- Limits how far a cup carrier turns on its upright post, so that it cannot wind up its air tubes.
- The post turns and is 32 mm in diameter here, over a height of 6 mm; the limiter belongs to it.
- A fixed tab hangs beside the post: 16 mm wide, from 20 to 26 mm off the axis, overlapping that height by 5.5 mm.
- The carrier must turn 45° each way from the middle.
- A bearing flange begins 0.3 mm above that height. Directly below it, the post has a shoulder 40 mm in diameter and 14 mm high.
- Load: 200 N pushed at a carton's far corner, 246 mm out, so 49 N m.
- Needed: 60 a year.

A flat ring with a gap does the whole job: the tab stands in the gap, and the gap's two edges are the stops. It is laser-cut from 6 mm S355 plate, the height that the post offers, and rests on the post's 40 mm shoulder. A fillet weld joins the two from below; a bead on top would foul the bearing flange.

Each edge lies 8 mm off a line through the axis, turned 45° from the middle. At the end of the turn it therefore meets the tab's flank flat, along its full 6 mm of thickness. The force is 49 N m / 23 mm = 2.1 kN on 33 mm², about 65 MPa.

The outside is 58 mm, so the ring reaches past the tab's outer corners, 27.2 mm from the axis. The bore is 32.2 mm. Over 200° of ring remains round the post, so the piece centres itself for welding. Zinc plating follows.

The model, in FreeCAD:

```python
"""Post collar."""

import math
import FreeCAD as App
import Part
from FreeCAD import Vector

CARRIER_RANGE = 45
POST_COLLAR = (58, 32, 6)
POST_TAB = (16, 6, 30)


def swept(r, width, turn):
    """Where a radial bar of this width reaches at radius r, as it turns from the y axis towards +x."""
    angle = math.radians(turn) + math.asin(width / 2 / r)
    return r * math.sin(angle), r * math.cos(angle)


d, bore, t = POST_COLLAR
outer = d / 2
inner = (bore + 0.2) / 2
xo, yo = swept(outer, POST_TAB[0], CARRIER_RANGE)
xi, yi = swept(inner, POST_TAB[0], CARRIER_RANGE)

profile = Part.Wire([
    Part.Arc(Vector(-xo, yo, 0), Vector(0, -outer, 0), Vector(xo, yo, 0)).toShape(),
    Part.LineSegment(Vector(xo, yo, 0), Vector(xi, yi, 0)).toShape(),
    Part.Arc(Vector(xi, yi, 0), Vector(0, -inner, 0), Vector(-xi, yi, 0)).toShape(),
    Part.LineSegment(Vector(-xi, yi, 0), Vector(-xo, yo, 0)).toShape(),
])

result = Part.Face(profile).extrude(Vector(0, 0, t))
Part.show(result)
```
